- Closes the rear of a servo motor's stator, holds its floating ball bearing and carries the encoder's fittings. 5,000 a year.
- Datum: stator face z = 0, encoder side +z.
- Stator: 85 mm square outside with a channel down each corner, as is the housing; 80 H7 bore; winding and leads reach z = 9 between radii 24 and 37.
- Bearing 12 x 32 x 10 from z = 3.9, then a 1.6 mm wave washer: 85 N radial, 50 N axial.
- Shaft: an 11 mm neck turns in the middle of the web and runs on to the encoder.
- Four M4 cap screws at (±37.5, ±22.5) clamp towards the stator. Two 5 mm earthing pins at (-22.5, 37.5) and (22.5, -37.5) enter 6 mm.
- Housing: face z = 18, 75 mm bore, 75 x 1.5 O-ring, M4 screws at (±22.5, ±37.5).
- At z = 20: M3 at (±30.5, 0), (-19.8, 26.2) and (-26.2, 19.8); M4 earth screw at (24, 17).
- Lead grommet: 10 mm hole at (0, 27.7), 1.5 mm panel.

Many small features on one plate suit a die casting, so this is A380, machined on both faces. Most of its 18 mm is room for the winding. The web is 3 mm thick, from z = 15, and six ribs, 2.5 mm thick at the edge, stop at z = 10, 1 mm clear of the leads.

A 4 mm spigot centres the shield in the stator and is turned with the 32 H6 bearing seat. The seat runs to z = 15.5, which leaves the wave washer its 1.6 mm.

The cap screws' heads lie in counterbores 4.5 mm deep, so the housing sits flat over them. A 1.5 mm lip centres the housing, and a groove 1.2 mm deep squeezes the 1.5 mm O-ring. Posts and a pad 2 mm high lift the encoder's fittings above that lip. Bores for the two pins are left bare, since they carry the earth. Round the grommet the web is thinned to 1.5 mm.

The part in CadQuery (millimetres):

```python
"""Rear shield."""

import math
import cadquery as cq

FRAME = 85
HALF = FRAME / 2
LAND = 26.3  # half width of a flat side, to its sharp corner
CHANNEL = 29.8  # root of a corner channel, on the diagonal
CORNER_R = 4
TIE_X, TIE_Y = 37.5, 22.5  # tie screws; the housing screws stand on the same pattern, a quarter turn on
DRAFT, CORE_DRAFT = 0.6, 2  # die castings, outside and inside
STOCK = 0.5  # on cast faces that are machined
CAST_R, ROOT_R = 1.5, 0.5  # floors; roots of ribs and bosses
LEAD_IN = 0.4
FRONT_L = 22.5
REAR_L = 18
CORE_SHEET, SHEET = 0.35, 0.5  # the core runs at 400 Hz and takes thin low-loss sheet; end bands and rotor take the coarser one
CORE_SHEETS, END_SHEETS = 236, 13  # a sheet more or less holds the stack's length within 0.2
CORE_L = CORE_SHEETS * CORE_SHEET
CORE_X = FRONT_L + END_SHEETS * SHEET
CORE_END = CORE_X + CORE_L
REAR_X = CORE_END + END_SHEETS * SHEET
PIN_D = 5
PIN_PROUD = 6  # into a shield; the two pairs overlap by 12 in the middle of the stack
PIN_BORE_DEPTH = PIN_PROUD + 1
REGISTER_D, SPIGOT_H = 80, 4  # bore of the end laminations, ground true to the stator's bore; it centres both shields
SPIGOT_D = REGISTER_D - 0.04
UNDERCUT_W, UNDERCUT_DEPTH = 0.8, 0.2  # at the root of each spigot
ROOM_D = 76.8  # room for the end turns
RIB_T = 2.5
BOSS_D = 8
REAR_BEARING = (12, 32, 10)  # 6201
REAR_BEARING_X = 122
WAVE_H = 1.6
REAR_HUB_D, REAR_HUB_Z, REAR_WEB_Z, REAR_RIB_Z = 38, 3, 15, 10
REAR_SEAT_Z = REAR_BEARING_X - REAR_X + REAR_BEARING[2] + WAVE_H
REAR_LIP_BORE = 13
POST_X, POST_D, POST_H = 30.5, 10, 2  # posts for the torque arm
GROMMET_Y = 27.7
GROMMET_HOLE = 10
GROMMET_PANEL = 1.5
EARTH_AT = (24, 17)
PAD_W = 7  # pad for the plug bracket
M4_TAP, M3_TAP, EARTH_TAP = 10, 7.5, 6  # depths of thread
HEAD_D = 7.5
TIE_HEAD_DEPTH = 4.5
HOUSING_BORE = 75
LIP_D, LIP_ID, LIP_H = HOUSING_BORE - 0.4, 71, 1.5
GROOVE_W, GROOVE_DEPTH = 2, 1.2
CLEAR = {3: 3.4, 4: 4.5}  # clearance holes
PITCH = {2.5: 0.45, 3: 0.5, 4: 0.7}
BRACKET_ANGLE = 135
FOOT_SCREW_X = 32.5
FOOT_SCREW_Y = 4.5


def turned(point, angle):
    c, s = math.cos(math.radians(angle)), math.sin(math.radians(angle))
    return (point[0] * c - point[1] * s, point[0] * s + point[1] * c)


def four(x, y):
    return [(x, y), (-x, y), (-x, -y), (x, -y)]


def lean(height, angle):
    return height * math.tan(math.radians(angle))


TIES = four(TIE_X, TIE_Y)
HOUSING_SCREWS = four(TIE_Y, TIE_X)
POSTS = [(POST_X, 0), (-POST_X, 0)]
FOOT_HOLES = [(FOOT_SCREW_X, -FOOT_SCREW_Y), (FOOT_SCREW_X, FOOT_SCREW_Y)]
BRACKET_SCREWS = [turned(p, BRACKET_ANGLE) for p in FOOT_HOLES]
SECTION = [turned(p, a) for a in (0, 90, 180, 270) for p in ((HALF, LAND), (CHANNEL, CHANNEL), (LAND, HALF))]


def level(z):
    return cq.Workplane("XY", origin=(0, 0, z))


def copies(shape, places, z):
    """The shape at each place (x, y), at height z."""
    return level(z).pushPoints(places).eachpoint(lambda loc: shape.moved(loc), True)


def cones(places, z, r, top_r, height):
    """Cones up from z, of radius r there and top_r at the top."""
    return copies(cq.Solid.makeCone(r, top_r, height), places, z)


def half_section(*corners):
    """The sketch of a turned shape, through (radius, z) or (radius, z, fillet)."""
    shape = cq.Sketch().polygon([c[:2] for c in (*corners, corners[0])])
    for c in corners:
        if len(c) > 2:
            shape = shape.reset().vertices(cq.NearestToPointSelector((c[0], c[1], 0))).fillet(c[2])
    return cq.Workplane("XZ").placeSketch(shape)


def drill_depth(size, thread):
    """Depth of the full-diameter core hole under a blind thread."""
    return thread + 2 * PITCH[size]


def tapped(size, thread):
    """A blind tapped hole down from z = 0: the thread, the core hole and the drill's point."""
    core, deep = (size - PITCH[size]) / 2, drill_depth(size, thread)
    return half_section((0, 0), (0, -deep - lean(core, 20)), (core, -deep), (core, -thread), (size / 2, -thread), (size / 2, 0)).revolve().val()


def roots(casting, hub_d, low, high):
    """The inside corners that ribs and bosses make with the hub, the floor and the wall of a shield's room."""
    solid = casting.solids().val()

    def is_root(edge):
        at = edge.positionAt(0.5)
        if not (hub_d - 1 < 2 * math.hypot(at.x, at.y) < ROOM_D + 1 and low - 0.1 < at.z < high + 0.1):
            return False
        n = [face.normalAt(at).normalized() for face in edge.ancestors(solid, "Face").Faces()]
        return n[0].getAngle(n[-1]) > math.radians(6) and solid.isInside(at + (n[0] - n[-1]).normalized() * 0.05)

    return casting.edges().filter(is_root)


def seal_groove(z):
    """The face groove for a housing seal, down from z."""
    return level(z).circle(LIP_D / 2 + GROOVE_W).circle(LIP_D / 2).extrude(-GROOVE_DEPTH)


def spigot_cut(z):
    """What the lathe takes off a shield's stack face at z, whose spigot points up."""
    r, top = SPIGOT_D / 2, z + SPIGOT_H
    return half_section((FRAME, z), (FRAME, top + 1), (ROOM_D / 2 - 1, top + 1), (ROOM_D / 2 - 1, top), (r - LEAD_IN, top), (r, top - LEAD_IN),
                        (r, z + UNDERCUT_W), (r - UNDERCUT_DEPTH, z + UNDERCUT_W), (r - UNDERCUT_DEPTH, z)).revolve()


def rear_shield_casting():
    back, mouth = REAR_L + STOCK, -SPIGOT_H - STOCK
    section = cq.Sketch().polygon([*SECTION, SECTION[0]]).vertices().fillet(CORNER_R)
    casting = level(back).placeSketch(section).extrude(-REAR_L - 2 * STOCK, taper=DRAFT)  # the die parts at the back
    casting = casting.union(level(mouth).circle(SPIGOT_D / 2 + STOCK).extrude(SPIGOT_H))
    casting = casting.union(level(back).circle(LIP_D / 2 + STOCK).extrude(LIP_H - STOCK))
    casting = casting.cut(cones([(0, 0)], REAR_L, LIP_ID / 2 - 0.2, LIP_ID / 2, LIP_H))
    seat, hub = REAR_BEARING[1] / 2 - STOCK, REAR_HUB_Z - STOCK
    casting = casting.cut(half_section(  # the room round the bearing hub, and the cored seat
        (0, mouth), (ROOM_D / 2, mouth), (ROOM_D / 2 - lean(REAR_WEB_Z - mouth, 1.5), REAR_WEB_Z, CAST_R),
        (REAR_HUB_D / 2 + lean(REAR_WEB_Z - hub, CORE_DRAFT), REAR_WEB_Z, 0.8), (REAR_HUB_D / 2, hub), (seat, hub),
        (seat - lean(REAR_SEAT_Z - hub, 1.5), REAR_SEAT_Z - STOCK, ROOT_R), (0, REAR_SEAT_Z - STOCK)).revolve())
    rib_l, spread = (ROOM_D - REAR_HUB_D) / 2 + 2, lean(2 * (REAR_WEB_Z - REAR_RIB_Z), CORE_DRAFT)
    rib = (
        cq.Workplane("XY")
        .rect(rib_l, RIB_T + spread)
        .workplane(offset=REAR_RIB_Z - REAR_WEB_Z)
        .rect(rib_l - spread, RIB_T)
        .loft()
        .val()
    )
    ribs = level(REAR_WEB_Z).polarArray((REAR_HUB_D + ROOM_D) / 4, 0, 360, 6).eachpoint(lambda loc: rib.moved(loc), True)
    casting = casting.union(ribs)
    # bosses behind the tapped posts
    casting = casting.union(cones(POSTS + [EARTH_AT], REAR_RIB_Z - 0.5, BOSS_D / 2, BOSS_D / 2 + 0.2, REAR_WEB_Z - REAR_RIB_Z + 0.5))
    casting = roots(casting, REAR_HUB_D, REAR_HUB_Z, REAR_WEB_Z).fillet(ROOT_R)
    for places, d in ((POSTS, POST_D), ([EARTH_AT], BOSS_D)):
        casting = casting.union(cones(places, REAR_L, d / 2 + 0.2, d / 2, POST_H + STOCK))
    pad = (  # pad for the plug bracket
        level(REAR_L)
        .pushPoints([turned((FOOT_SCREW_X, 0), BRACKET_ANGLE)])
        .slot2D(2 * FOOT_SCREW_Y + PAD_W, PAD_W, BRACKET_ANGLE + 90)
        .extrude(POST_H + STOCK, taper=2 * CORE_DRAFT)
    )
    casting = casting.union(pad)
    # the web is thinned for the grommet
    grommet = [(0, GROMMET_Y)]
    casting = casting.cut(cones(grommet, REAR_WEB_Z + GROMMET_PANEL, GROMMET_HOLE / 2 + 2.1, GROMMET_HOLE / 2 + 2.3, REAR_L - REAR_WEB_Z - GROMMET_PANEL))
    return casting.cut(level(REAR_WEB_Z).pushPoints(grommet).circle(GROMMET_HOLE / 2).extrude(GROMMET_PANEL))


def lip_cut(z):
    """What the mill takes off a sealing face at z, whose pilot lip points up."""
    return half_section((FRAME, z), (FRAME, z + LIP_H), (LIP_D / 2 - LEAD_IN, z + LIP_H), (LIP_D / 2, z + LIP_H - LEAD_IN), (LIP_D / 2, z)).revolve()


seat = REAR_BEARING[1] / 2
shield = rear_shield_casting()
shield = shield.cut(spigot_cut(0).mirror("XY"))
shield = shield.cut(half_section(  # hub face, bearing seat, shaft gap
    (0, 0), (REAR_HUB_D / 2 + 1, 0), (REAR_HUB_D / 2 + 1, REAR_HUB_Z), (seat + LEAD_IN, REAR_HUB_Z), (seat, REAR_HUB_Z + LEAD_IN),
    (seat, REAR_SEAT_Z), (REAR_LIP_BORE / 2, REAR_SEAT_Z), (REAR_LIP_BORE / 2, REAR_L), (0, REAR_L)).revolve())
shield = shield.cut(lip_cut(REAR_L))
shield = shield.cut(seal_groove(REAR_L))
shield = shield.cut(level(REAR_L + POST_H).circle(LIP_D / 2).extrude(POST_H))  # the posts are faced
shield = shield.copyWorkplane(level(REAR_L)).pushPoints(TIES).cboreHole(CLEAR[4], HEAD_D, TIE_HEAD_DEPTH)
shield = shield.cut(copies(tapped(4, M4_TAP), HOUSING_SCREWS, REAR_L))
shield = shield.cut(level(0).pushPoints(HOUSING_SCREWS).circle(PIN_D / 2).extrude(PIN_BORE_DEPTH))  # left bare for the spring pins
# M3, through the web
shield = shield.copyWorkplane(level(REAR_L + POST_H)).pushPoints(BRACKET_SCREWS).hole(3, REAR_L + POST_H - REAR_WEB_Z)
shield = shield.cut(copies(tapped(3, M3_TAP), POSTS, REAR_L + POST_H))
shield = shield.cut(copies(tapped(4, EARTH_TAP), [EARTH_AT], REAR_L + POST_H))

result = shield
```
